- Closes the back of a servo motor; carries the rear bearing, the resolver and the lead exit.
- Datum: joint with the motor frame, z = 0, rearward positive.
- Frame: spigot 84.9 × 2.8 mm, O-ring 85 × 1. Four M4 screws on radius 48, 28° either side of x, heads 7 mm.
- Inside: stator 82.16 mm across up to z = 18, windings 76.4 mm across up to z = 27.
- Bearing 35 × 11 mm from z = 30.5, free to slide; a spring washer 1.7 mm high sits behind it. Peak load 350 N.
- Resolver: flange 46 × 2 mm, front at z = 47.5, turned for setting, then held by three clamps, M3 on radius 26.8 at 30, 150, 270°.
- Leads: grommet for a 10 mm hole in a 1.5 mm panel, at x −29.5, y −14. Bracket screw M3, 13 mm from it at −37°.
- Earth screw M4 inside.
- 3,000 a year.

Walls of about 4 mm, bosses and notches in one piece call for a die casting, here in A380. The outside has 1° of draft and the core 1.5°. The core starts at 83.8 mm, so at z = 18 it still clears the stator by about 0.35 mm a side.

Rotor alignment depends on the bearing seat, so the 85 mm recess and the 35.02 mm seat are cut in one chucking. The seat lies in an inner boss 43 mm across, and its floor backs the spring washer. The resolver's 46.04 mm pilot is then bored from that seat. It is 1.5 mm deep, so the 2 mm flange stands 0.5 mm proud for the clamps to press on.

The screw heads sit in open notches on ears 3 mm thick, which keeps them inside the body's outline.

At the lead exit the wall is thinned from inside to 1.5 mm, over 16 mm, to suit the grommet. Small lobes on the resolver's boss hold the clamp and bracket threads, and an inner boss takes the earth screw.

CAD program (FreeCAD, mm):

```python
"""Rear housing.

The joint with the motor frame lies at z = 61 here, so every z is 61 more than in the brief; rearward is positive in both.
"""

import math

import FreeCAD as App
import Part
from FreeCAD import Vector

DRAFT = 1
CORE_DRAFT = 1.5
STOCK = 0.8
CAST_R = 0.6
LEAD_IN = 0.5
M4_CLEAR, M4_CORE = 4.5, 3.3
M3_CORE = 2.5
BODY_D = 92  # at the joint line
SEAM_Z = 61
REAR_Z = 106
PAD_X, PAD_W, PAD_EDGE_R = 47, 53, 1.5
TIE_R, TIE_ANGLE = 48, 28
EAR_T = 3
NOTCH_R = 4
REAR_EDGE_R = 0.5
SPIGOT_D = 85
RECESS_L = 3
JOINT_GLAND_D = 86.5
JOINT_GLAND_L = 1.5
GLAND_EDGE = 0.3
REAR_BORE, REAR_WALL_T = 83.8, 4
REAR_BOSS_D, REAR_BOSS_Z, REAR_HOLE_D = 43, 91, 24
SEAT_D, SEAT_Z = 50, 110  # the resolver's boss
CLAMP_R, CLAMP_LOBE_D = 26.8, 11
CLAMP_ANGLES = (30, 150, 270)
EXIT_X, EXIT_Y, EXIT_D = -29.5, -14, 10  # the lead's hole
EXIT_WEB_T, EXIT_RECESS_D = 1.5, 16  # the wall is thinned to the grommet's groove
EARTH_R, EARTH_ANGLE, EARTH_BOSS_D, EARTH_Z = 31, 120, 9, 97
BRACKET_ANGLE, BRACKET_SCREW_AT, BRACKET_LOBE_D = -37, 13, 9  # the lead bracket's boss, from the lead's hole
REAR_BEARING = (15, 35, 11, 21.4)  # 6202
REAR_BEARING_Z = 91.5
WAVE_H = 1.7
WAVE_Z = REAR_BEARING_Z + REAR_BEARING[2]
RESOLVER_FLANGE_D = 46
RESOLVER_RECESS_L = 1.5
RESOLVER_Z = SEAT_Z - RESOLVER_RECESS_L


def tan(degrees):
    return math.tan(math.radians(degrees))


def polar(radius, degrees, z=0):
    return Vector(radius * math.cos(math.radians(degrees)), radius * math.sin(math.radians(degrees)), z)


def spots(radius, angles, z=0):
    """Places on a circle."""
    return [polar(radius, a, z) for a in angles]


TIE_ANGLES = (TIE_ANGLE, 180 - TIE_ANGLE, 180 + TIE_ANGLE, 360 - TIE_ANGLE)


def revolved(*points):
    """Round piece about the z axis, from the (diameter, z) points of its half section."""
    outline = [Vector(d / 2, 0, z) for d, z in points]
    face = Part.Face(Part.makePolygon(outline + outline[:1]))
    return face.revolve(Vector(0, 0, 0), Vector(0, 0, 1), 360)


def tapped_hole(d, core, thread, depth):
    """Blind tapped hole that goes down from z = 0, with the drill's point."""
    return revolved((0, 0), (d, 0), (d, -thread), (core, -thread), (core, -depth), (0, -depth - core / 2 * tan(20)))


def rims(part, z, diameter):
    """The round edges of that diameter at that height."""
    return [e for e in part.Edges if isinstance(e.Curve, Part.Circle) and abs(e.Curve.Center.z - z) < 0.01 and abs(2 * e.Curve.Radius - diameter) < 0.2]


def body_outline(z):
    """The round body with its two pads at z; it narrows toward the rear by the draft."""
    grow = (SEAM_Z - z) * tan(DRAFT)
    body_r, pad_x, pad_y = BODY_D / 2 + grow, PAD_X + grow, PAD_W / 2 + grow
    edge_r, neck_r = PAD_EDGE_R + grow, 2 * PAD_EDGE_R - grow
    bulge = edge_r * (1 - math.sqrt(0.5))
    # centre of the fillet between pad and round body
    neck_y = pad_y + neck_r
    neck = Vector(math.sqrt((body_r + neck_r) ** 2 - neck_y ** 2), neck_y, 0)
    to_body = neck * (-1 / neck.Length)
    to_middle = (to_body + Vector(0, -1, 0)).normalize()

    quarter = [
        Vector(pad_x, pad_y - edge_r, 0),
        Vector(pad_x - bulge, pad_y - bulge, 0),
        Vector(pad_x - edge_r, pad_y, 0),
        Vector(neck.x, pad_y, 0),
        neck + to_middle * neck_r,
        neck + to_body * neck_r,
    ]
    half = quarter + [Vector(0, body_r, 0)] + [Vector(-p.x, p.y, 0) for p in reversed(quarter)]
    half.append(half[0] * -1)
    edges = []
    for side in (1, -1):
        p = [Vector(side * v.x, side * v.y, z) for v in half]
        edges += [
            Part.Arc(p[0], p[1], p[2]),
            Part.LineSegment(p[2], p[3]),
            Part.Arc(p[3], p[4], p[5]),
            Part.Arc(p[5], p[6], p[7]),
            Part.Arc(p[7], p[8], p[9]),
            Part.LineSegment(p[9], p[10]),
            Part.Arc(p[10], p[11], p[12]),
            Part.LineSegment(p[12], p[13]),
        ]
    return Part.Wire([e.toShape() for e in edges])


def notch_outline(z):
    """The notch at z, round about the tie screw and open outward; it widens toward the rear by the draft."""
    tie = polar(TIE_R, TIE_ANGLE, z)
    r = NOTCH_R + (z - SEAM_Z - EAR_T) * tan(DRAFT)
    reach = 5 * NOTCH_R
    a = tie + Vector(-r, reach, 0)
    b = tie + Vector(-r, 0, 0)
    middle = tie + Vector(-r * math.sqrt(0.5), -r * math.sqrt(0.5), 0)
    c = tie + Vector(0, -r, 0)
    d = tie + Vector(reach, -r, 0)
    e = tie + Vector(reach, reach, 0)
    edges = [Part.LineSegment(a, b), Part.Arc(b, middle, c), Part.LineSegment(c, d), Part.LineSegment(d, e), Part.LineSegment(e, a)]
    return Part.Wire([edge.toShape() for edge in edges])


def recess(mouth_z, way, bore=SPIGOT_D, length=RECESS_L, gland_d=JOINT_GLAND_D, gland_l=JOINT_GLAND_L):
    """Outline of the recess for a spigot, from its mouth inward: lead-in, the O-ring's gland, the seat."""
    return [(d, mouth_z + way * depth) for d, depth in ((gland_d + 2 * GLAND_EDGE, 0), (gland_d, GLAND_EDGE), (gland_d, gland_l), (bore, gland_l), (bore, length))]


REAR_FLOOR_Z = REAR_Z - REAR_WALL_T
EXIT = Vector(EXIT_X, EXIT_Y, 0)
BRACKET_SCREW = EXIT + polar(BRACKET_SCREW_AT, BRACKET_ANGLE, SEAT_Z)


def rear_boss(x, y, diameter):
    """Drafted round boss on the rear face, with its seam turned outward."""
    height = SEAT_Z + STOCK - REAR_Z
    radius = diameter / 2 + 0.4
    boss = Part.makeCone(radius, radius - height * tan(5 * DRAFT), height)
    turn = App.Rotation()
    if math.hypot(x, y) > 0:
        turn = App.Rotation(Vector(0, 0, 1), math.degrees(math.atan2(y, x)))
    boss.Placement = App.Placement(Vector(x, y, REAR_Z), turn)
    return boss


def rear_housing_casting():
    z0 = SEAM_Z - STOCK
    seat_d, stop_z = REAR_BEARING[1] - STOCK, WAVE_Z + WAVE_H - STOCK / 2
    casting = Part.makeLoft([body_outline(z0), body_outline(REAR_Z)], True, True)
    casting = casting.makeFillet(REAR_EDGE_R, [e for e in casting.Edges if all(abs(v.Z - REAR_Z) < 0.01 for v in e.Vertexes)])

    # notches for the screw heads
    notch = Part.makeLoft([notch_outline(SEAM_Z + EAR_T), notch_outline(REAR_Z + EAR_T)], True, True)
    notches = [notch, notch.mirror(Vector(0, 0, 0), Vector(1, 0, 0))]
    notches += [n.mirror(Vector(0, 0, 0), Vector(0, 1, 0)) for n in notches]
    casting = casting.cut(notches)

    # the resolver's boss, with lobes for its clamps and the lead bracket
    bosses = [rear_boss(0, 0, SEAT_D)]
    bosses += [rear_boss(p.x, p.y, CLAMP_LOBE_D) for p in spots(CLAMP_R, CLAMP_ANGLES)]
    bosses.append(rear_boss(BRACKET_SCREW.x, BRACKET_SCREW.y, BRACKET_LOBE_D))
    casting = casting.fuse(bosses).removeSplitter()
    foot = [e for e in casting.Edges if all(abs(v.Z - REAR_Z) < 0.01 and math.hypot(v.X, v.Y) < CLAMP_R + CLAMP_LOBE_D for v in e.Vertexes)]
    casting = casting.makeFillet(CAST_R, foot)

    floor_d = REAR_BORE - 2 * (REAR_FLOOR_Z - SEAM_Z) * tan(CORE_DRAFT)
    casting = casting.cut(revolved(
        (0, z0), (REAR_BORE, z0), (floor_d, REAR_FLOOR_Z - 1), (floor_d - 2, REAR_FLOOR_Z), (REAR_BOSS_D + 4, REAR_FLOOR_Z), (REAR_BOSS_D + 1, REAR_FLOOR_Z - 1.5),
        (REAR_BOSS_D, REAR_BOSS_Z - STOCK), (seat_d, REAR_BOSS_Z - STOCK), (seat_d - 1.2, stop_z), (REAR_HOLE_D + 0.6, stop_z), (REAR_HOLE_D, RESOLVER_Z + STOCK / 2),
        (RESOLVER_FLANGE_D - 2 * STOCK, RESOLVER_Z + STOCK / 2), (RESOLVER_FLANGE_D - STOCK, SEAT_Z + STOCK), (0, SEAT_Z + STOCK)))
    earth_boss = Part.makeCone(EARTH_BOSS_D / 2, EARTH_BOSS_D / 2 + 0.5, REAR_FLOOR_Z - EARTH_Z, polar(EARTH_R, EARTH_ANGLE, EARTH_Z))
    casting = casting.fuse(earth_boss).removeSplitter()
    return casting.makeFillet(CAST_R, rims(casting, REAR_FLOOR_Z, EARTH_BOSS_D + 1))


REAR_SEAT = [(REAR_BEARING[1] + 2 * LEAD_IN, REAR_BOSS_Z), (REAR_BEARING[1] + 0.02, REAR_BOSS_Z + LEAD_IN), (REAR_BEARING[1] + 0.02, WAVE_Z + WAVE_H), (REAR_HOLE_D - 1, WAVE_Z + WAVE_H)]
RESOLVER_SEAT = [(RESOLVER_FLANGE_D + 0.64, SEAT_Z), (RESOLVER_FLANGE_D + 0.04, SEAT_Z - 0.3), (RESOLVER_FLANGE_D + 0.04, RESOLVER_Z), (REAR_HOLE_D - 1, RESOLVER_Z)]
CLAMP_HOLE, EARTH_HOLE = (5.5, 6.4), (5.5, 6.7)  # thread and drilled depth, M3 and M4

housing = rear_housing_casting()
housing = housing.common(Part.makeBox(120, 120, SEAT_Z - SEAM_Z, Vector(-60, -60, SEAM_Z)))
housing = housing.cut(revolved((0, SEAM_Z), *recess(SEAM_Z, 1), (REAR_BOSS_D + 2, SEAM_Z + RECESS_L), (REAR_BOSS_D + 2, REAR_BOSS_Z), *REAR_SEAT, *RESOLVER_SEAT[::-1], (0, SEAT_Z)))

holes = [Part.makeCylinder(M4_CLEAR / 2, EAR_T, p) for p in spots(TIE_R, TIE_ANGLES, SEAM_Z)]
holes.append(Part.makeCylinder(EXIT_D / 2, REAR_WALL_T, Vector(EXIT_X, EXIT_Y, REAR_FLOOR_Z)))
holes.append(Part.makeCylinder(EXIT_RECESS_D / 2, REAR_WALL_T, Vector(EXIT_X, EXIT_Y, REAR_FLOOR_Z - EXIT_WEB_T)))
clamp_hole = tapped_hole(3, M3_CORE, *CLAMP_HOLE)
holes += [clamp_hole.translated(p) for p in spots(CLAMP_R, CLAMP_ANGLES, SEAT_Z) + [BRACKET_SCREW]]
earth_hole = tapped_hole(4, M4_CORE, *EARTH_HOLE).rotated(Vector(0, 0, 0), Vector(1, 0, 0), 180)
holes.append(earth_hole.translated(polar(EARTH_R, EARTH_ANGLE, EARTH_Z)))
for hole in holes:
    housing = housing.cut(hole)

result = housing.removeSplitter()
Part.show(result)
```
